When a robot vacuum's dust bin is dropped into its well, this part seals the bin's air outlet to the fan's duct. Both openings are 29 mm wide and 20 mm high, and face each other. The duct's flat face extends 4.5 mm beyond the opening on one side, much more on the other, 4 mm above it and 6 mm below. The bin's wall leans by 0.5°: once home it stands 2.9 to 3.0 mm from the duct, but its foot, which has a 1.5 mm chamfer, passes at 3.4 mm. The fan draws up to 8,000 Pa, the air carries fine dust, and the bin slides past every few weeks. 50,000 are made a year.

The bin slides across the seal, so the seal must be soft and still close a gap of about 3 mm. Closed-cell foam 4 mm thick is squeezed by about a quarter when the bin is home. While the foot passes, the squeeze is only 0.6 mm, and the chamfer leads it over the foam's edge, so the foot goes in easily. The bin's window needs chamfers of its own: as it passes, the upper band springs 4 - 2.9 = 1.1 mm into it, and over the last 3.5 mm of the bin's way a square upper edge would catch the foam; on the way out a square lower edge would. Both edges are still square in the bin's model, so before this gasket is made, the bin's designer is asked for a 1.2 mm chamfer on the outside of both, carried round the window's corners. It is just deeper than the foam springs, and leaves 0.4 mm of the bin's 1.6 mm wall there, and 2.3 mm of the upper and lower bands' width to seal on.

The opening matches the duct's, 29 × 20 mm, and leaves the air its full way. The band is 3.5 mm wide all round. The duct's face has just 4 mm above the opening, so this is nearly the widest band that lies fully on it.

One frame cut on a steel-rule die has no joints to leak. The suction draws the band inward with only 0.008 N/mm² × 3 mm = 0.024 N per millimetre of its length, which its glued face holds.

CAD program (CadQuery, mm):

```python
"""Outlet gasket."""

import cadquery as cq

OUTLET = (-37, -8, 56, 76)  # x and z of the bin's window to the fan


def rect(width, height, r, thickness):
    """A plate with rounded corners, standing on XY."""
    return cq.Workplane("XY").rect(width, height).extrude(thickness).edges("|Z").fillet(r)


def frame(width, height, band, thickness, r=2):
    """A gasket round an opening."""
    opening = rect(width, height, r, thickness)
    return rect(width + 2 * band, height + 2 * band, r + band, thickness).cut(opening)


thickness = 4

result = frame(OUTLET[1] - OUTLET[0], OUTLET[3] - OUTLET[2], 3.5, thickness)
```
